Upper half of the housing that joins a drone's motor to its arm; 8,000 a year. Datum: where the arm's axis meets the rotor's, x outward, z up.

- Arm: carbon tube, 40 mm outside, ending at x -48. Two 4 mm blind rivets, 7 mm grip, come from above at x -100 and -62. An 11 mm cable leaves the tube on its axis and runs to the speed controller.
- Motor: foot at z 30, four M4 × 10 screws from below on a 56 mm circle at 45°, into threads 7 mm deep; 20 mm pilot. Three 4.2 mm leads come down at x -22.
- Lower half: meets this one at z 0, and is held by M4 screws from below at x -100 and -62, y ±28.5.
- A 30 mm lamp dome looks outward from x 33.5, centred on the joint.

The motor lifts with 220 N and twists with up to 9.5 N·m. Spray and wash water all round; a speed controller sits inside.

A drum under the motor that flows into a neck round the tube is costly to mill and easy to cast. A380 die casting gives the drum 2.2 mm walls. The roof under the motor is 3.5 mm, which leaves the M4 × 10 screws 6.5 mm of the motor's 7 mm of thread. The whole half opens downward and has 3° of draft on its main walls.

The tube is bonded along 64 mm of neck and butts against a shoulder, which fixes the arm's length. The seat is 40.2 mm, for 0.1 mm of epoxy. Thrust tries to peel the top off the tube: 220 N at 80 mm from the bond's middle gives 6 × 17,600 / (40 × 64²) + 220 / (40 × 64) = 0.7 MPa, little for epoxy. Two rivets through cast bosses set the angle and back up the bond.

Side lugs are tapped M4 for the lower half. The leads get a 12 mm hole, and half of the lamp's seat is cast into the outer end.

CAD program (CadQuery, mm):

```python
"""Pod top."""

import math
import cadquery as cq

CLEAR = {3: 3.4, 4: 4.5, 5: 5.5, 6: 6.6}  # clearance holes
TUBE_D = 40
TUBE_SEAT = 40.2
RIVET_HOLE = 4.1
RIVET_BOSS_R = 5
RIVET_Z = 25.2
POD_R = 42
POD_TOP = 30
POD_WALL = 2.2
POD_ROOF = 3.5
POD_SINK = 0.3
POD_DRAFT = 3
POD_TUBE_END, POD_SHOULDER, POD_WAY_D, POD_RIVETS = -48, 3, 32, (-100, -62)
POD_TOP_NECK = ((-112, 23, 23), (-75, 23.2, 23.6), (-50, 24.4, 25.6), (-24, 29, 28.5))  # x, half width, height
POD_SCREWS = [(x, y) for x in (-100, -62) for y in (-28.5, 28.5)]
POD_TOP_EDGE = 4
POD_GATE = (16, 2)
POD_LUG_R = 5.5
POD_LUG_H = 8
POD_LEAD_HOLE = (-22, 0)
POD_LEAD_D = 12
LENS_D = 30
MOTOR_PCD = 56
MOTOR_PILOT = 20

SLOPE = math.tan(math.radians(POD_DRAFT))


def ahead_of(x):
    """The space on the +x side of a drafted plane that crosses z = 0 at x."""
    return (
        cq.Workplane("XZ")
        .polyline([(x - 50 * SLOPE, -50), (100, -50), (100, 50), (x + 50 * SLOPE, 50)])
        .close()
        .extrude(100, both=True)
    )


def pod_body(rows, height, edge, inset=0.0, roof=0.0):
    """A drum under the motor that flows into a neck round the tube. It reaches below z = 0, where the casting is cut off later."""
    sections = [
        cq.Workplane("YZ", origin=(x, 0, -POD_SINK)).ellipse(half - inset, high + POD_SINK - inset).val()
        for x, half, high in rows
    ]
    neck = cq.Workplane(obj=cq.Solid.makeLoft(sections)).intersect(ahead_of(rows[0][0] + 0.1 + inset))
    top = height - roof
    drum = (
        cq.Workplane("XZ")
        .polyline([(0, -5), (POD_R - inset + 5 * SLOPE, -5), (POD_R - inset - top * SLOPE, top), (0, top)])
        .close()
        .revolve(360, (0, 0), (0, 1))
        .faces(">Z")
        .edges()
        .fillet(edge - inset)
    )
    return neck.union(drum)


def pod_ways():
    """The tube's seat up to its shoulder, the way for the cable, and the lens's seat."""
    shoulder = (
        cq.Workplane("XZ")
        .polyline([
            (-180, -30),
            (POD_TUBE_END + (TUBE_D / 2 + 30) * SLOPE, -30),
            (POD_TUBE_END + (TUBE_D / 2 - 30) * SLOPE, 30),
            (-180, 30),
        ])
        .close()
        .extrude(50, both=True)
    )
    seat = cq.Workplane("YZ", origin=(-170, 0, 0)).circle(TUBE_SEAT / 2).extrude(170).intersect(shoulder)
    way = cq.Workplane("YZ", origin=(POD_TUBE_END - 5, 0, 0)).circle(POD_WAY_D / 2).extrude(-20 - (POD_TUBE_END - 5))
    lens = cq.Workplane("YZ", origin=(20, 0, 0)).circle(LENS_D / 2 + 0.1).extrude(80)
    return seat.union(way).union(lens)


def pod_outside(rows, height, edge):
    """One half of the pod, still solid, with its screw lugs and the lens's snout."""
    half = pod_body(rows, height, edge)
    for x in sorted({x for x, _ in POD_SCREWS}):
        lug = (
            cq.Workplane("XY", origin=(x, 0, 0))
            .slot2D(2 * POD_SCREWS[1][1] + 2 * POD_LUG_R, 2 * POD_LUG_R, 90)
            .extrude(POD_LUG_H, taper=2)
        )
        half = half.union(lug)
    snout = (
        cq.Workplane("XY", origin=(0, 0, -POD_SINK))
        .polyline([(30, 0), (30, 19.5), (POD_R + 2, 18), (POD_R + 3, 14), (POD_R + 3, 0)])
        .close()
        .revolve(360, (0, 0), (1, 0))
    )
    # flat lands, where the gate is trimmed
    lands = cq.Workplane("XY").rect(POD_GATE[0], 2 * POD_R + 0.1).extrude(POD_GATE[1])
    return half.union(snout).union(lands)


def pod_top_casting():
    """Open toward -z. The tube is bonded along the whole neck, and butts against a shoulder."""
    top = pod_outside(POD_TOP_NECK, POD_TOP, POD_TOP_EDGE)
    for x in POD_RIVETS:
        boss = cq.Solid.makeCone(RIVET_BOSS_R + 2, RIVET_BOSS_R, RIVET_Z, cq.Vector(x, 0, 0))
        top = top.union(cq.Workplane(obj=boss))
    cavity = pod_body(POD_TOP_NECK, POD_TOP, POD_TOP_EDGE, POD_WALL, POD_ROOF).intersect(
        ahead_of(POD_TUBE_END + POD_SHOULDER + 1)
    )
    below = cq.Workplane("XY", origin=(0, 0, -50)).box(400, 200, 100)
    return top.cut(cavity).cut(pod_ways()).cut(below)


result = (
    pod_top_casting()
    .copyWorkplane(cq.Workplane("XY", origin=(0, 0, POD_TOP)))
    .pushPoints(POD_SCREWS)
    .hole(4)  # M4
    .pushPoints([(x, 0) for x in POD_RIVETS])
    .hole(RIVET_HOLE)
    .polarArray(MOTOR_PCD / 2, 45, 360, 4)
    .hole(CLEAR[4])
    .pushPoints([(0, 0)])
    .hole(MOTOR_PILOT + 0.5)
    .pushPoints([POD_LEAD_HOLE])
    .hole(POD_LEAD_D, 2 * POD_ROOF)
)
```
